The boiler of an espresso machine runs at up to 140 °C and needs a cover round its side, to save heat and keep it from nearby wires. From the underside of its flange, the boiler is 99 mm high. Its body tapers by 2 degrees a side, from 86.5 mm diameter at 7 mm to 80.1 mm at the top, where the edge is rounded by 2 mm. The flange is 94 mm square and 7 mm thick; four screws on a 70 mm square have 8.5 mm heads that reach 12 mm. Heater, sensor and steam fitting stand on the top face, which must stay free. A valve beside the boiler limits the cover to a radius of 50 mm. It goes on from above, after the flange screws. We build 4,000 machines a year.

At 140 °C, with nothing to fasten to, the cover should hold itself. I mould it as a sleeve of silicone sponge, which stands the heat and stretches.

The bore follows the boiler's 2 degree taper but is 1 mm smaller in radius, so the cold sleeve grips all over. With the boiler at 140 °C, the silicone warms by some 100 K and grows by about 1 mm on that radius (42 mm x 0.00025 x 100), so hardly any grip is left. It still needs neither glue nor straps: the boiler widens downward, and after 3 mm at most the sleeve rests on the four screw heads, which reach under its wall. As the boiler narrows upward, the sleeve slides down easily and tightens only at the end. The taper also draws the mould's core.

The wall is 6 mm as moulded. Stretched over the boiler, its outside comes to a radius of 48 to 49 mm at the foot, inside the 50 mm allowed.

It starts 15 mm up, because at that radius it would otherwise land on the flange screws, whose heads reach 12 mm. It ends at 95 mm, just below the boiler's rounded edge, and leaves the top face free.

The part in FreeCAD (millimetres):

```python
"""Boiler jacket."""

import FreeCAD as App
import Part
from FreeCAD import Vector
from math import radians, tan

BOILER_BORE = 80
BOILER_WALL = 3.5
BOILER_H = 99
BOILER_FLANGE = 7
BOILER_DRAFT = 2


def boiler_r(z, wall=BOILER_WALL):
    return BOILER_BORE / 2 + wall - z * tan(radians(BOILER_DRAFT))


low, top = BOILER_FLANGE + 8, BOILER_H - 4
outer = Part.makeCone(boiler_r(low) + 5, boiler_r(top) + 5, top - low, Vector(0, 0, low))
inner = Part.makeCone(boiler_r(low) - 1, boiler_r(top) - 1, top - low, Vector(0, 0, low))

# the two outer rims
rims = [e for e in outer.Edges if isinstance(e.Curve, Part.Circle)]
jacket = outer.makeFillet(1, rims).cut(inner)

result = jacket
Part.show(result)
```
